The moving finger of a toy robot's claw, which holds a 14 mm thick item of 20 g. Datum: the pivot; x outward, y up, z forward.

- It swings 30° outward to open.
- Palm: a plate from z −1.1 to 2.4 has a 6.15 mm bore at the pivot. In front of it, 11.6 mm round the pivot is free. The palm's underside lies at y 5.8. An outer prong's lower face runs from (5, 1.9) to (7.6, 2.8).
- Push rod: z 2.6 to 5.6, on the line x −8.7. Its 3.3 mm jaw opens toward the pivot and moves from y +2.07 (shut) to −2.07 (open).
- Fixed thumb: inner face at x −13, ending at y −13.
- The rod pushes with up to 17 N when a child holds the finger.
- The finger must stop itself just past each end of its swing.
- Edges must be kind to children. 60,000 a year.

The rod's 4.14 mm of travel has to make 30°, which fixes the horn at 2.07 / sin 15° = 8 mm from the pivot. Its round 3 mm tip rolls in the jaw. The 2.2 × 3 mm neck sees 17 N × 2.5 mm / 2.4 mm³ = 18 MPa, which ABS carries.

A 5.9 mm stub turns in the palm's bore. It is 0.4 mm longer than the plate is thick, so a screw and washer behind hold it without clamping.

The finger reaches 31 mm down and hooks inward below the thumb, so an item can't easily drop out. Shut, it leaves about 11 mm to the thumb, so the 14 mm item is gripped.

Two lugs stop the swing: one under the palm, in front of the rod, the other against the outer prong. The 7 mm thick body is hollow from behind with 1.5 mm walls, and its front edges are rounded by 1 mm. The mould and the child ask for three more things:

- It moulds without slides. The knuckle narrows by 3° toward the front, which behind the shut lug would catch the rear steel by 3.3 mm × tan 3° = 0.17 mm. So it leans 1° the other way there, and its radius grows from 5.55 to 5.61 mm, within the 5.8 mm that is free. The open lug would catch the steel by 0.1 mm if it reached into the hollow, so it ends at the hollow's wall.
- The knuckle is cored. Solid, it would have (11 − 1.9) / 2 = 4.5 mm of ABS round the pilot, three times the wall, which would sink at the front and cool slowly. A groove from behind runs round the stub, 1 mm wide and 5.5 mm deep, bridged by four 1.2 mm webs, one of them behind the horn. Outside it the walls are 1.3 to 1.7 mm thick. Inside it (6 − 1.9) / 2 = 2.1 mm stays round the pilot, because the stub has to fill the palm's bore, so a faint sink may still show there. A pilot only as deep as the screw needs would end 9.6 − 6.8 = 2.8 mm short of the front, so it goes 1.3 mm deeper and leaves a 1.5 mm wall there.
- A child also touches the rear rim, the rib on the gripping side and the open lug, which stands 2.2 mm out of the knuckle. Square edges there would miss the brief. So the rim's outer edge, the rib's front edge and the lug's front edge have a radius of 0.5 mm, and the lug's outer edges one of 0.8 mm. Along the rim the mould parts 0.5 mm forward of the rear face, where the rounding ends. The shut lug's front and outer edges are still square. As the finger opens, this lug swings down into the claw's mouth, where a fingertip can reach it, so these edges need a radius of 0.5 mm too before the mould is made.

The model, in build123d:

```python
"""Claw finger. Its origin lies on its pivot. Two lugs meet the palm just past each end of its swing, and if the finger is squeezed between those ends, the push rod gives way on a spring."""

import math
from build123d import *

CLAW_OPEN = 30
DRAFT = 1
CORE_DRAFT = 0.7
SCREW = 2.3
SCREW_LONG = 8
PILOT = 0.8 * SCREW
RIB = 1.2
PALM_Z, FINGER_Z, ROD_Z = (-1.1, 2.4, 9.5), (2.6, 9.6), (2.6, 5.6)
KNUCKLE = 11
FINGER_STUB = 6
FINGER = [(-3.7, 0, 0.8), (-1.3, -14.2, 3), (-9.4, -28.4, 1), (-2.8, -31.8, 2.5), (6.8, -14.8, 4), (5.2, 0, 0.8)]
FINGER_RIB, FINGER_RIB_HIGH = [(-4.2, -2, 1), (-2.2, -14, 3), (-10.1, -27.8, 1), (-7.6, -28.4, 1), (0.3, -14.3, 3), (-1.9, -2, 1)], 3.5
HORN, HORN_TIP, HORN_NECK = 8, 3, 2.2
SHUT_LUG, OPEN_LUG = [(-3, 3.6), (-5.6, 3), (-5.6, 5.75), (-4, 5.75), (-2, 4.4)], [(4, 0, 0.8), (7.8, 0, 0.8), (7.4, -2.4, 0.8), (3.2, -3, 0.8)]


def tan(degrees):
    return math.tan(math.radians(degrees))


def polar(r, degrees, at=(0, 0)):
    return at[0] + r * math.cos(math.radians(degrees)), at[1] + r * math.sin(math.radians(degrees))


def moved(corners, x=0.0, y=0.0, turn=0.0):
    return [(*polar(math.hypot(*c[:2]), math.degrees(math.atan2(c[1], c[0])) + turn, (x, y)), *c[2:]) for c in corners]


def oblong(wide, high, r=0.0, x=0.0, y=0.0):
    return [(x + i * wide / 2, y + k * high / 2, r) for i, k in ((1, -1), (1, 1), (-1, 1), (-1, -1))]


def outline(corners, inset=0.0, z=0.0):
    """The closed wire through rounded corners, set in by inset. Radii that don't fit their sides shrink."""
    if sum(a[0] * b[1] - b[0] * a[1] for a, b in zip(corners, corners[1:] + corners[:1])) < 0:
        corners = corners[::-1]
    count, points = len(corners), [Vector(c[0], c[1], z) for c in corners]
    sides = [points[(k + 1) % count] - points[k] for k in range(count)]
    ways = [side.normalized() for side in sides]
    turns = [math.atan2(ways[k - 1].cross(ways[k]).Z, ways[k - 1].dot(ways[k])) for k in range(count)]
    radii = [c[2] if len(c) > 2 else 0 for c in corners]
    legs = [r * abs(math.tan(t / 2)) for r, t in zip(radii, turns)]
    fits = [min(1, 0.97 * sides[k].length / (legs[k] + legs[(k + 1) % count] + 1e-9)) for k in range(count)]
    stops = []
    for k, (a, b, turn) in enumerate(zip(ways[-1:] + ways, ways, turns)):
        corner = points[k] + Vector(0, 0, 1).cross(a + b) * (inset / (1 + a.dot(b)))
        r = max(radii[k] * min(fits[k - 1], fits[k]) - inset * math.copysign(1, turn), 0.15)
        leg = r * abs(math.tan(turn / 2))
        stops.append((corner - a * leg, corner + (b - a).normalized() * r * (1 / math.cos(turn / 2) - 1), corner + b * leg) if radii[k] else (corner,))
    edges = []
    for here, there in zip(stops, stops[1:] + stops[:1]):
        if len(here) > 1:
            edges.append(Edge.make_three_point_arc(*here))
        edges.append(Edge.make_line(here[-1], there[0]))
    return Wire(edges)


def slab(corners, z0, z1, inset=0.0, draft=DRAFT, true=None):
    """An outline drawn from z0 to z1, narrowing toward z1 by the draft; its size is true at z0, or at true."""
    if not draft:
        return Solid.extrude(Face(outline(corners, inset, z0)), (0, 0, z1 - z0))
    inset -= abs((z0 if true is None else true) - z0) * tan(draft)
    return Solid.make_loft([outline(corners, inset, z0), outline(corners, inset + abs(z1 - z0) * tan(draft), z1)], True)


def post(d, z0, z1, at=(0, 0), draft=0.0):
    """A round of diameter d at z0, narrowing toward z1 by the draft."""
    foot, high = Plane((at[0], at[1], z0), x_dir=(0.8, 0.6, 0), z_dir=(0, 0, z1 - z0)), abs(z1 - z0)
    return Solid.make_cone(d / 2, d / 2 - high * tan(draft), high, foot) if draft else Solid.make_cylinder(d / 2, high, foot)


def rounded(solid, r, *ends):
    """A solid with the rims of its end faces rounded: 0 is the rear one, -1 the front one."""
    faces = solid.faces().sort_by(Axis.Z)
    return solid.fillet(r, [edge for end in ends for edge in faces[end].edges()])


def washer_pilot(x, y, seat, deep=SCREW_LONG + 0.1):
    return post(PILOT + 0.08, seat - 0.01, seat + deep, (x, y), CORE_DRAFT)


(back, front), horn = FINGER_Z, 180 - CLAW_OPEN / 2
end, floor, lug = PALM_Z[0] - 0.2, front - 1.5, ROD_Z[1] + 0.3  # the stub's end, the inside of the front wall, the back of the shut lug
webs = [slab(moved(oblong(12, RIB), turn=horn + a), back - 2, front, draft=-CORE_DRAFT, true=back) for a in (0, 90)]
behind_lug = slab(SHUT_LUG, back, lug + 0.1, -0.1, 3, lug + 0.1)
with BuildPart() as finger:
    add([rounded(slab(FINGER, back, front, draft=3), 0.5, 0), post(KNUCKLE, back, front, draft=3)])
    fillet(finger.faces().sort_by(Axis.Z)[-1].edges(), 1)
    add([rounded(slab(FINGER_RIB, back, back + FINGER_RIB_HIGH, draft=3), 0.5, 0, -1), rounded(slab(moved(OPEN_LUG, turn=-13.3), back, front - 1), 0.5, -1)])
    add(slab(FINGER, back - 1, floor, 1.5, 3, back).cut(post(KNUCKLE, back - 2, front, draft=-DRAFT)), mode=Mode.SUBTRACT)  # after the open lug, which so stays out of the hollow
    add(post(KNUCKLE - 3, back - 1, floor, draft=CORE_DRAFT).cut(*webs).solids(), mode=Mode.SUBTRACT)  # the stub fills its middle and leaves a groove
    add([post(FINGER_STUB - 0.1, end, front - 1, draft=-CORE_DRAFT), post(HORN_TIP, *ROD_Z, polar(HORN, horn))])
    add(slab(moved(oblong(HORN - 4.5, HORN_NECK, x=(HORN + 4.5) / 2), turn=horn), *ROD_Z, draft=0))
    add(post(KNUCKLE + 0.1, back, lug + 0.1, draft=-DRAFT).intersect(behind_lug).solids())  # leans so that the rear steel comes out
    add(slab(SHUT_LUG, lug, front - 1))
    add(washer_pilot(0, 0, end, floor - end), mode=Mode.SUBTRACT)

result = finger.part
```
